Needed 600 times a year, this rod carries the pull of a 40 mm air piston at 0.6 MPa, about 690 N, down to a rod end, through a stroke of 67 mm and a million cycles at up to 117 °C. With the floor of the rod end's 12.2 mm seat as datum, the floor of the piston's 12 mm seat is 87.5 mm up, and an M6 screw comes through each of them, 9 mm past the lower floor and 9.5 mm past the upper. Between them the rod slides in a bronze gland of 12 mm bore and through a rubber ring that is 11.3 mm inside when fitted, and it must go in from above with the piston already on it.

Over a million cycles the rod slides 2 x 67 mm x 1,000,000 = 134 km through its gland, so its surface matters more than its strength. I turn it from 17-4PH, which is harder than the bronze and does not rust in damp air. Turning alone leaves about Ra 0.8 to 1.6 µm, which would wear the rubber ring, so the rod must then be ground and polished to Ra 0.2 to 0.4 µm, with the diameter below as its finished size.

It has one diameter from end to end, 11.96 mm, so it passes the gland from above and runs with 0.04 mm of play. A 0.6 mm chamfer brings its end down to 10.8 mm, smaller than the 11.3 mm ring, and the edge does not cut the rubber.

Both ends have an M6 thread 12 mm deep, at least 2.5 mm more than the screws reach, so they clamp before they bottom. Around the thread 84 mm² of steel remain, and 690 N makes only 8 MPa there. The ends are alike, so the rod cannot be fitted the wrong way round.

The model, in OpenSCAD:

```openscad
// Piston rod.

$fn = 96;

BASE_T = 7.5;
WAIST_H = 87;
Z_BASE = 23.5;
Z_COLUMN = Z_BASE + BASE_T;
STROKE = 67;
Z_KNEE = 108;
THRUST_T = 18;
GLAND_H = 11;
CUP_H = 6;
ROD_SEAT_H = 9;
BUMPER_T = 2;
END_SEAT = [12.2, 3.5];
Z_PISTON = Z_COLUMN + WAIST_H + GLAND_H + BUMPER_T - CUP_H + STROKE;
Z_ROD = Z_KNEE + THRUST_T / 2 - END_SEAT[1];
ROD_D = 12;
ROD_CHAMFER = 0.6;
ROD_L = Z_PISTON + ROD_SEAT_H - Z_ROD;
RUN = 0.04;
PITCH = 1;  // M6
TAP_D = 6;
TAP_DEPTH = 12;
eps = 0.01;

// Threaded hole going up from z = 0, with the drilled hole under the thread.
module tapped_hole(d, depth, pitch) {
    translate([0, 0, -eps]) {
        cylinder(d = d, h = depth + eps);
        cylinder(d = d - pitch, h = depth + 1.6 * pitch + eps);
    }
}

module turned(d, length, end_chamfer) {
    r = d / 2;
    rotate_extrude()
        polygon([
            [0, 0],
            [r - end_chamfer, 0],
            [r, end_chamfer],
            [r, length - end_chamfer],
            [r - end_chamfer, length],
            [0, length]
        ]);
}

difference() {
    turned(ROD_D - RUN, ROD_L, ROD_CHAMFER);
    tapped_hole(TAP_D, TAP_DEPTH, PITCH);
    translate([0, 0, ROD_L])
        mirror([0, 0, 1])
            tapped_hole(TAP_D, TAP_DEPTH, PITCH);
}
```
